On the right of each drawer in a cabinet, the side frame lies 20 mm outside the drawer opening, and something has to fill that step, steer the drawer and carry its runner. Take as datum the opening's edge, the front post's rear face and the runner's top: the front post has an 8 mm dowel 10 mm outboard and 10 mm up; the rear post's inner face is 20 mm outboard from 230 mm back, with a screw pilot 256 mm back and 12.5 mm down; a stop batten begins 268 mm back. The runner, 16 mm wide, 25 mm high and 266 mm long, is screwed on at 44 and 224 mm back, 12.5 mm down, and carries about 40 N while the drawer rubs past. With three in each cabinet, that makes 6,000 a year.

Beech wears well under a sliding drawer and takes wax, so I saw the guide from beech strip and wax it. It is 20 mm thick to fill the step, which brings its face level with the opening.

It is 45 mm high. The lower 25 mm backs the runner, and the upper 20 mm stands above it as the guiding face. The length is 267 mm, 1 mm short of the batten.

The front end sits on a dowel in the post, in a hole 20 mm deep. The rear is held by one screw, countersunk so that the runner lies flat over its head. The screw clamps the guide flat against the rear post, so it can't turn under the runner's load. The runner's pilots are 14.5 mm deep and leave 5.5 mm behind them.

The model, in OpenSCAD:

```openscad
// Side guide. Origin on its guiding face, level with the runner's top, 134 mm behind the front post's rear face.

$fn = 96;

WIDTH = 700;
DEPTH = 350;
BOARD = 18;
OVERHANG = 20;
POST = 40;
STILE = 25;  // centre stile and drawer rails
REAR_POST = 20;
THIN = 4;
PLAY = 1;
OUTER = WIDTH / 2 - OVERHANG;  // x of the posts' outer faces
INNER = OUTER - POST;  // x of the front posts' inner faces
WALL = OUTER - REAR_POST;  // x of the side frames' inner faces
REAR = DEPTH - OVERHANG;
SPAN = REAR - THIN - BOARD - POST;  // between front and rear rails
SPAN_Y = POST + SPAN / 2;
DOWEL_EDGE = [8, 20];  // diameter, depth
PILOT = [2.5, 14.5];  // diameter, depth
CLEARANCE = 4;
SINK = 7;
POST_FIX_Y = POST + SPAN - 12;  // shelf pins and guide screws at the rear
RUNNER_SCREWS = [-90, 90];
GUIDE_H = 20;
RUNNER_L = SPAN - 2 * PLAY;
GUIDE_DOWEL_X = (INNER + WALL) / 2;
eps = 0.01;

// Blind hole from the origin up along z
module hole(size) {
    translate([0, 0, -eps])
        cylinder(d = size[0], h = size[1] + eps);
}

// Through hole along z with a 90 degree countersink at the origin
module csk_hole(d, sink, length) {
    translate([0, 0, -eps]) {
        cylinder(d = d, h = length + 2 * eps);
        cylinder(r1 = sink / 2 + eps, r2 = 0, h = sink / 2 + eps);
    }
}

module guide() {
    difference() {
        translate([0, -SPAN / 2, -STILE])
            cube([WALL - INNER, (SPAN + RUNNER_L) / 2, STILE + GUIDE_H]);

        // front
        translate([GUIDE_DOWEL_X - INNER, -SPAN / 2, GUIDE_H / 2])
            rotate([-90, 0, 0])
                hole(DOWEL_EDGE);

        // side
        for (y = RUNNER_SCREWS)
            translate([0, y, -STILE / 2])
                rotate([0, 90, 0])
                    hole(PILOT);
        translate([0, POST_FIX_Y - SPAN_Y, -STILE / 2])
            rotate([0, 90, 0])
                csk_hole(CLEARANCE, SINK, WALL - INNER);
    }
}

guide();
```
